- Closes the back of a round helmet on a desk figure and fastens the head to the body.
- Datum in mm: helmet centre; x sideways, y rearward, z up.
- Front half: a 103 ball with a lip 1.6 high and 0.95 thick. Its bosses take 2.2 x 9.5 screws at radius 44.6: one on top, two 40° below the horizontal.
- Liner between the halves: its flange's back at y 3.2; its bowl, 72.4 wide and from z −23 to 39, reaches back to y 35.
- Ears: flats at x ±49.4, with 3 mm square pegs on the seam.
- Body: collar opening 28.5 x 20.5, its top under the chin at z −41.95; shoulders' opening 31.4 x 23.4; shoulders' underside at z −47.7; screw posts end at y 2.6, at x ±22, z −50.6.
- Air hose: 6 across, shoulder at (17.5, 43.8, −13.8), beyond it a neck 5.1 across and 1.9 long, then a 5.8 barb, entering straight from behind.
- Must stand a 10 N pull on helmet or hose.
- Dry rooms; 100,000 a year.

The head must stay on when the body's front is taken off, so this half carries the fastening. Two lugs, 2.4 mm thick, run out from the neck's flange to the posts at x ±22 and take a screw each. The flange stands 4.2 mm out from the neck, 2.5 mm of it under the shoulders, and carries a lift on the helmet.

I mould the shell in ABS with a 2.2 mm wall and draw it straight back. Everything else then has to lie along y. The three screws sit in 4.8 mm wells, whose inner ends press on the liner at y 3.2, so the same screws clamp it. A rebate on the seam takes the front half's lip with 0.1 mm of play.

For the hose there is a 6.2 mm recess with a 1.6 mm web at its bottom. The web's 4.8 mm hole has a lead-in, and the barb spreads in the room behind it.

CAD program (CadQuery, mm):

```python
"""Helmet rear."""

import math
import cadquery as cq

HANDS = (1, -1)  # the figure's left side, then its right
DRAFT, POST_DRAFT, SHUT_OFF = 1.0, 0.8, 3.0  # the last where steel shuts on steel
SLOPE = math.tan(math.radians(DRAFT))
WALL = 2.2
LIP_STEP, LIP_HIGH, LIP_PLAY = 1.25, 1.6, 0.1  # the locating lip on each front shell
REVEAL = 0.2  # the seam line
CLEAR = 2.5
WELL, WELL_WALL, WELL_FLOOR = 4.8, 1.3, 1.8
SHOULDER_Z = 73
NECK = (28, 20)  # oblong, so that the collar cannot turn
NECK_FLANGE, NECK_Z, CHIN_Z = 4.2, 68.3, 76.6
NECK_SCREWS, NECK_LUG = [(hand * 22, 67.9) for hand in HANDS], (16, 5.4, 2.6)  # two lugs on the flange: x of the root, width, y of the back
NECK_PLAY, NECK_RIB = 0.2, (4, 0.45, 0.04)  # under the shoulders, and the crush ribs that take it up: x, radius, squeeze
HELMET_Z, HELMET_R = 118.5, 51.5
EAR_FLAT = 49.4
DISC_PEG = 3
HELMET_SCREWS = [(44.6 * math.cos(math.radians(a)), 44.6 * math.sin(math.radians(a))) for a in (90, -40, -140)]
LINER_WALL = 1.6
HOSE_D, HOSE_X, HOSE_HOLE, HOSE_WEB = 6, 17.5, 4.8, 1.6
HOSE_BARB = (5.8, 4, 2.2)  # its shoulder and its tip across, and its length
HOSE_LEAD_IN = (0.5, 30)
HOSE_HIGH = (43.8, 104.7)


def ball(radius):
    """A sphere with its poles on the y axis."""
    return cq.Workplane(cq.Plane((0, 0, 0), (0, 0, -1), (0, 1, 0))).sphere(radius)


def beyond(point, normal):
    """All that lies on the side of a plane to which its normal points."""
    return cq.Workplane(cq.Plane(point, normal=normal)).box(400, 400, 200, centered=(True, True, False))


def level(z, up, draft=DRAFT):
    """All above (up = 1) or below (-1) a level that has draft away from the seam."""
    return beyond((0, 0, z), (0, math.tan(math.radians(draft)), up))


def post(x, z, tip, root, d, draft=POST_DRAFT):
    """A round post or hole along y: d across at its tip, and wider toward its root."""
    start, along, high = cq.Vector(x, tip, z), cq.Vector(0, root - tip, 0), abs(root - tip)
    if not draft:
        return cq.Workplane(obj=cq.Solid.makeCylinder(d / 2, high, start, along))
    return cq.Workplane(obj=cq.Solid.makeCone(d / 2, d / 2 + high * math.tan(math.radians(draft)), high, start, along))


def rebate():
    """The rear shell's seat for the lip."""
    step, chin = LIP_STEP - LIP_PLAY, CHIN_Z - HELMET_Z
    room = cq.Workplane().box(2 * (EAR_FLAT - step), 10, 100, centered=(True, True, False)).translate((0, 0, chin + step))
    throat = cq.Workplane().box(NECK[0] - 2 * step, LIP_HIGH, 4, centered=(True, False, False)).translate((0, 0, chin - 0.1))
    return cq.Workplane("XZ").circle(HELMET_R - step).extrude(-LIP_HIGH).intersect(room).union(throat)


def well(x, z, y, far, more=0.0):
    """The counterbore for a screw whose boss ends at y, widened and deepened by more."""
    return post(x, z, y + WELL_FLOOR * (1 - more / WELL_WALL), far, WELL + 2 * more)


def neck(more, low, high):
    """The oblong neck between two heights, grown by more all round."""
    return cq.Workplane("XY", origin=(0, 0, low)).slot2D(NECK[0] + 2 * more, NECK[1] + 2 * more).extrude(high - low)


def hose_socket(x, z, y, more=0.0):
    """The recess for a shoulder of the hose, widened and deepened by more."""
    return post(x, z, y - HOSE_WEB * more / WELL_WALL, y + 10, HOSE_D + 0.2 + 2 * more)


def hose_hole(z, y):
    """Through the web of a hose socket, with a lead-in for the barb."""
    deep, angle = HOSE_LEAD_IN
    return post(HOSE_X, z, y - deep, y - HOSE_WEB - 0.4, HOSE_HOLE, 0).union(post(HOSE_X, z, y - deep, y + 0.2, HOSE_HOLE, angle))


def barb_room(z, y):
    """Behind the web of a hose socket, for the barb to spread in."""
    return post(HOSE_X, z, y - HOSE_WEB, y - HOSE_WEB - 8, HOSE_BARB[0] + 0.1)


def helmet_body(wall=0.0):
    """The rear half of the helmet with its neck, less a wall: a ball with flats under the ears and the chin."""
    half = ball(HELMET_R - wall)
    for hand in HANDS:
        half = half.cut(beyond((hand * (EAR_FLAT - wall), 0, 0), (hand, SLOPE, 0)))
    half = half.cut(level(CHIN_Z - HELMET_Z + wall, -1))
    half = half.union(neck(-wall, NECK_Z - HELMET_Z - wall, CHIN_Z - HELMET_Z + 4))
    if not wall:
        flange = neck(NECK_FLANGE, NECK_Z - HELMET_Z - 1, SHOULDER_Z - HELMET_Z)
        half = half.union(flange.cut(level(SHOULDER_Z - WALL - NECK_PLAY - HELMET_Z, 1)))
        half = half.cut(level(NECK_Z - HELMET_Z, -1, SHUT_OFF))
    return half.cut(beyond((0, 0, 0), (0, -1, 0)))


def neck_rib(hand):
    """A half-round crush rib on the flange, which draws the chin and the collar down on the shoulders; its tip tapers to lead in."""
    x, radius, squeeze = NECK_RIB
    near, long, lead = NECK[1] / 2 - 0.5, NECK_FLANGE - 0.7, 1
    origin = (hand * x, near, SHOULDER_Z - WALL + squeeze - radius - near * SLOPE - HELMET_Z)
    return (
        cq.Workplane(cq.Plane(origin, (0, 1, -SLOPE), (1, 0, 0)))
        .polyline([(0, 0), (long + lead, 0), (long + lead, 0.1), (long, radius), (0, radius)])
        .close()
        .revolve(360, (0, 0, 0), (1, 0, 0))
    )


def ear_holes():
    """Square notches in the seam for the pegs of the ear discs."""
    wide = DISC_PEG + 0.2
    return cq.Workplane().pushPoints([(hand * EAR_FLAT, 0) for hand in HANDS]).box(6, wide, wide)


def helmet_wells(more=0.0):
    """The screw wells and the hose's socket in the helmet's rear."""
    y, z = HOSE_HIGH
    return [well(x, k, LIP_HIGH + LINER_WALL, 40, more) for x, k in HELMET_SCREWS] + [hose_socket(HOSE_X, z - HELMET_Z, y, more)]


shell = helmet_body().cut(helmet_body(WALL)).cut(rebate())

root, wide, back = NECK_LUG
lugs = (
    cq.Workplane("XZ", origin=(0, back, -HELMET_Z))
    .pushPoints([((x + math.copysign(root, x)) / 2, z) for x, z in NECK_SCREWS])
    .slot2D(abs(NECK_SCREWS[0][0]) - root + wide, wide)
    .pushPoints(NECK_SCREWS)
    .circle(CLEAR / 2)
    .extrude(back)
)
shell = shell.union(lugs)
for hand in HANDS:
    shell = shell.union(neck_rib(hand))
shell = shell.cut(beyond((0, REVEAL, 0), (0, -1, 0)))

within = helmet_body(WALL / 2)
for boss in helmet_wells(WELL_WALL):
    shell = shell.union(boss.intersect(within))
for recess in helmet_wells():
    shell = shell.cut(recess)
shell = shell.cut(ear_holes())
for x, z in HELMET_SCREWS:
    shell = shell.cut(post(x, z, LIP_HIGH, LIP_HIGH + 5, CLEAR, 0))
shell = shell.cut(hose_hole(HOSE_HIGH[1] - HELMET_Z, HOSE_HIGH[0]))
shell = shell.cut(barb_room(HOSE_HIGH[1] - HELMET_Z, HOSE_HIGH[0]))

result = shell
```
